The upper jaw of a loader fork has one main cross member, between two arms whose inner faces are 950 mm apart. It holds three curved tines, at the middle and 440 mm to each side, in weld-in sleeves 44.8 mm thick and 100 mm long, square to the arms' length. Two ribs, 38 mm either side of the middle, close round it and carry a ram's pin 114 mm above its axis. They also run back to a brace, a 33.7 × 4 mm tube that joins the arms 203 mm behind that axis. The ram pushes with 41 kN, nearly along the arms. The arms' ends are 92 mm high, and small gussets join them to the member's front face. It must last 50,000 full-force closings in wet manure. Build quantity is 300 a year.

The push enters at the middle and leaves at the arms. Taken by this member alone, it makes a moment of 20.5 kN × 443 mm = 9.1 kNm.

I choose hot-finished square tube in S355, 80 × 80 × 10 mm with 15 mm corners. Its modulus is about 52,300 mm³, which gives 174 MPa. A 6 mm wall would see about 230 MPa, a third more on a welded piece that is loaded this often. The closed section also takes the twist from the pin, which sits above the axis.

Three 45 mm holes go through the upper and lower walls. The ram bends the tube in the other direction, so the holes lie about its neutral axis and cost little strength. At 80 mm deep, the tube lets the sleeves stand out 10 mm on each side for their welds.

It is sawn to 950 mm and drilled in a jig. The ends are plain, for welding to the arms.

The model, in FreeCAD:

```python
"""Grab beam."""

import FreeCAD as App
import Part
from FreeCAD import Vector

ARM_T = 12
BEAM = 80
GRAB_BEAM_R = 15
GRAB_BEAM_WALL = 10
UPPER_COUNT = 3
UPPER_PITCH = 440
SLEEVE_HOLE = 45
ARM_X = 481
GRAB_INNER = 2 * ARM_X - ARM_T
UPPER_X = [(i - (UPPER_COUNT - 1) / 2) * UPPER_PITCH for i in range(UPPER_COUNT)]
UPPER_HOLES = [(x, 0) for x in UPPER_X]
length = GRAB_INNER
height = BEAM
wall = GRAB_BEAM_WALL
radius = GRAB_BEAM_R
holes = UPPER_HOLES


def rounded_bar(width, depth, r):
    bar = Part.makeBox(length, width, depth, Vector(-length / 2, -width / 2, -depth / 2))
    long_edges = [e for e in bar.Edges if e.BoundBox.XLength > length / 2]
    return bar.makeFillet(r, long_edges)


bore = rounded_bar(BEAM - 2 * wall, height - 2 * wall, radius - wall)
sleeves = [
    Part.makeCylinder(SLEEVE_HOLE / 2, 2 * height, Vector(x, y, -height))
    for x, y in holes
]
beam = rounded_bar(BEAM, height, radius).cut(bore)
for sleeve in sleeves:
    beam = beam.cut(sleeve)

result = beam
Part.show(result)
```
